Inside a silicon furnace, four posts carry two heaters and bring them their current, up to 3,000 A each. A post stands on the collar of a water-cooled copper electrode, 80 mm across and 32 above the base plate, from which a stud M42 x 3 rises another 72; its top, 290 above the base plate, takes a heater's foot, 30 thick on two posts and 16 on the others, with an M24 bolt 78 long under its head. It passes through holes of 110 in an earthed tray and its insulation, which it may not touch, in argon and at its upper end above silicon's melting point of 1,414 °C; 120 are needed a year.

The upper end is hotter than molten silicon, and metal there would foul the crystal. Graphite stands the heat, conducts, and turns easily when dry.

The post is a plain round of 86, 258 long. The diameter keeps its own heating down: at 10 µΩ m, 3,000² × 0.00001 × 0.258 / 0.0058 = 4 kW. A post of 60 would waste twice that. In the holes of 110 it leaves 12 all round, which insulates it from the tray.

Current enters through the end face, so that face must bear on the electrode's collar. The M42 x 3 thread is therefore 78 deep for a stud of 72, and the stud never bottoms. The ring in contact has 3,640 mm² and carries 0.8 A/mm².

The M24 hole is 68 deep. Under the thinner foot the bolt enters by 62, under the thicker by 48, so one post suits both heaters. Both threads have a pitch of 3, because finer ones crumble in graphite.

The part in FreeCAD (millimetres):

```python
"""Heater post. Screwed down on the electrode's collar, which passes the current to it.

z = 0 is the post's lower end, on the collar, 32 above the base plate; +z points up to the heater.
"""

import FreeCAD as App
import Part
from FreeCAD import Vector

BASE_TOP = 5500
POLE_TOP = 5790
POST_THREAD, POST_SOCKET, POST_TAPPED = (42, 3), 78, 68


def boss(d, lo, hi):
    return Part.makeCylinder(d / 2, hi - lo, Vector(0, 0, lo))


top = POLE_TOP - BASE_TOP - 32
p = boss(86, 0, top)
p = p.cut(boss(POST_THREAD[0], 0, POST_SOCKET))
p = p.cut(boss(POST_THREAD[0] - POST_THREAD[1], 0, POST_SOCKET + 2 * POST_THREAD[1]))
p = p.cut(boss(24, top - POST_TAPPED, top))

result = p.removeSplitter()
Part.show(result)
```
